- Carries electronics inside a dry pressure tube: 244 mm bore, 636 mm between its caps. Two a year.
- Held by one cap. Datum: that cap's inner face and the tube's axis. On a line 45 mm above the axis are two M6 holes at ±50 mm and two 4 mm dowels at ±30 mm.
- The far end rests in a 12 mm thick ring with a 200 mm bore. Two M4 screws at ±110 mm hold it, with its near face 560 mm from the cap.
- Beyond the ring, a plug must stand 590 mm from the cap and 50 mm to one side, on two M4 screws 18 mm apart. It enters a socket on the far cap, which starts 610 mm from the first cap, 4.5 mm above the axis, and spans 24 to 66 mm to the plug's side.
- Units on both faces, 5 kg in all, have M4 ears 114 mm apart. Leads must pass between the faces.
- A 60 mm fan moves air from one face to the other. Lifts reach 2 g.

One bent plate gives both the shelf and its foot. 5052-H32 bends well, here 8 mm thick round a 12 mm inside radius. Strength does not set that thickness: 5 kg at 2 g causes under 10 MPa, even at the narrow foot. The ring's M4 screws do, since they enter the plate's edge, and 8 mm leaves 2 mm on each side of the thread.

The shelf lies on the axis, where the tube is widest: 236 mm wide, with nearly 4 mm to the bore at its corners. At 560 mm it steps in to a 140 mm tongue, which passes the ring and carries the plug and most of the fan.

M4 holes in rows 35 mm apart let units be placed freely, except that two can't share a row from opposite faces: each screw takes 6 mm of the 8 mm plate. One more pair of holes, 508 mm from the cap, therefore serves a unit opposite the one at 500 mm. A 70 x 28 mm slot takes leads through, and a 57 mm hole the fan's air. Foot and dowel holes are drilled after bending, so the bend's error does not move them.

The fan's air hole and its four screw holes lie 8 mm off the middle line, away from the plug, so that the fan passes 2 mm beside the socket. On the middle line the fan could strike it. The fan ends 609 mm from the cap, 1 mm short of the socket, and would overlap it sideways by 6 mm; pressure takes 0.8 mm and the tray may be 1 mm long, so they could meet by 0.8 mm.

CAD program (CadQuery, mm):

```python
"""Tray. Dowelled and bolted to a cap by its foot, and borne by a ring at its shoulders; the units stand on both faces, and the fan blows from one to the other. x = 0 is the cap's inner face, and z = 0 the shelf's underside, 4 mm below the tube's axis."""

import math
import cadquery as cq

SIDES = (1, -1)  # to either side of the middle line
PORT_THREAD, POWER_THREAD, TRUNK_THREAD = 12.7, 19.05, 25.4  # 1/2-20 UNF, 3/4-16 UNF and 1-14 UNS, for subsea bulkhead connectors
PITCH = {3: 0.5, 4: 0.7, 5: 0.8, 6: 1, 8: 1.25, 10: 1.5, 12: 1.75, PORT_THREAD: 25.4 / 20, 16: 2, POWER_THREAD: 25.4 / 16, 20: 2.5, TRUNK_THREAD: 25.4 / 14}
CLEAR = {3: 3.4, 4: 4.5, 5: 5.5, 6: 6.6, 8: 9, 10: 11, 12: 13, 16: 17, 20: 21}
CORE = {3: 2.5, 4: 3.3, 5: 4.2, 6: 5, 8: 6.8, 10: 8.5, 12: 10.2, PORT_THREAD: 11.5, 16: 14, POWER_THREAD: 17.5, TRUNK_THREAD: 23.5}
PLATE = 8  # most welded and bent plates
DOWEL_PLAY = 0.05
POD_L = 700
CAP_SPIGOT = 32
TRAY_T, TRAY_W, TRAY_L, TRAY_FOOT_W, TRAY_FOOT_H, TRAY_BOLT = 8, 236, 616, 120, 62, (50, 45)
TRAY_DOWEL, TRAY_DOWEL_X, TRAY_SHOULDER, TRAY_TONGUE, LEAD_SLOT, LEAD_SLOT_AT = (4, 12), 30, 560, 140, (70, 28), (505, -88)
TRAY_RING_BOLT = 110
MATE_Y = -TRAY_BOLT[0]
PLUG_BODY = (34, 32, 34)
PLUG_SCREW = 9
SOCKET_BODY = (26, 42, 50)
MATE_GAP = 3  # between plug and socket, which mate from 0 to 5: the hull takes 0.8 of it at 252 bar, and the tray's length may stray by 1
UNIT_EAR_X = 57
UNIT_ROW = 35
UNIT_FIRST = 80
PRECHARGE_AT = 508
FAN_AT = 579
FAN_Y = 8  # away from the plug, so that the fan passes 2 beside the far cap's socket
FAN_BORE = 57
FAN_PITCH = 50


def tap(body, points, d, depth):
    """A blind tapped hole, drilled three pitches deeper, at each of the points on the body's workplane."""
    body = body.pushPoints(points).hole(d, depth)
    return body.pushPoints(points).hole(CORE[d], depth + math.ceil(3 * PITCH[d]))


def angle_section(long, high, t=PLATE, r=None):
    """A bent plate in the xz plane: one leg lies along +x on z = 0, the other stands on x = 0."""
    r = r or 1.5 * t
    return (
        cq.Workplane("XZ")
        .moveTo(long, 0)
        .lineTo(long, t)
        .lineTo(t + r, t)
        .tangentArcPoint((t, t + r), relative=False)
        .lineTo(t, high)
        .lineTo(0, high)
        .lineTo(0, r + t)
        .tangentArcPoint((r + t, 0), relative=False)
        .close()
    )


UNIT_ROWS = [UNIT_FIRST + k * UNIT_ROW for k in range(14)] + [PRECHARGE_AT]
FAN_HOLES = [(a * FAN_PITCH / 2, b * FAN_PITCH / 2) for a in SIDES for b in SIDES]
PLUG_X = POD_L - 2 * CAP_SPIGOT - SOCKET_BODY[0] - MATE_GAP - PLUG_BODY[0] / 2

start, bolt_z = UNIT_FIRST - 40, TRAY_BOLT[1] + TRAY_T / 2
shelf = cq.Workplane("XY", origin=(start, 0, 0))
top = cq.Workplane("XY", origin=(0, 0, TRAY_T))
foot = cq.Workplane("YZ", origin=(TRAY_T, 0, bolt_z))
shoulder = cq.Workplane("YZ", origin=(TRAY_SHOULDER, 0, TRAY_T / 2))

screws = (
    [(x, s * UNIT_EAR_X) for x in UNIT_ROWS for s in SIDES]
    + [(FAN_AT + x, FAN_Y + y) for x, y in FAN_HOLES]
    + [(PLUG_X + s * PLUG_SCREW, MATE_Y) for s in SIDES]
)

tray = (
    angle_section(TRAY_L, TRAY_FOOT_H, TRAY_T)
    .extrude(TRAY_FOOT_W / 2, both=True)
    .union(shelf.box(TRAY_SHOULDER - start, TRAY_W, TRAY_T, centered=(False, True, False)))
    .union(shelf.box(TRAY_L - start, TRAY_TONGUE, TRAY_T, centered=(False, True, False)))
)
tray = (
    tray.copyWorkplane(top)
    .pushPoints([LEAD_SLOT_AT])
    .slot2D(*LEAD_SLOT)
    .cutBlind(-TRAY_T)
    .pushPoints(screws)
    .hole(4, TRAY_T)
    .pushPoints([(FAN_AT, FAN_Y)])
    .hole(FAN_BORE, TRAY_T)
)
tray = (
    tray.copyWorkplane(foot)
    .pushPoints([(s * TRAY_BOLT[0], 0) for s in SIDES])
    .hole(CLEAR[6], TRAY_T)
    .pushPoints([(s * TRAY_DOWEL_X, 0) for s in SIDES])
    .hole(TRAY_DOWEL[0] + DOWEL_PLAY, TRAY_T)
)
tray = tap(tray.copyWorkplane(shoulder), [(s * TRAY_RING_BOLT, 0) for s in SIDES], 4, 10)

result = tray
```
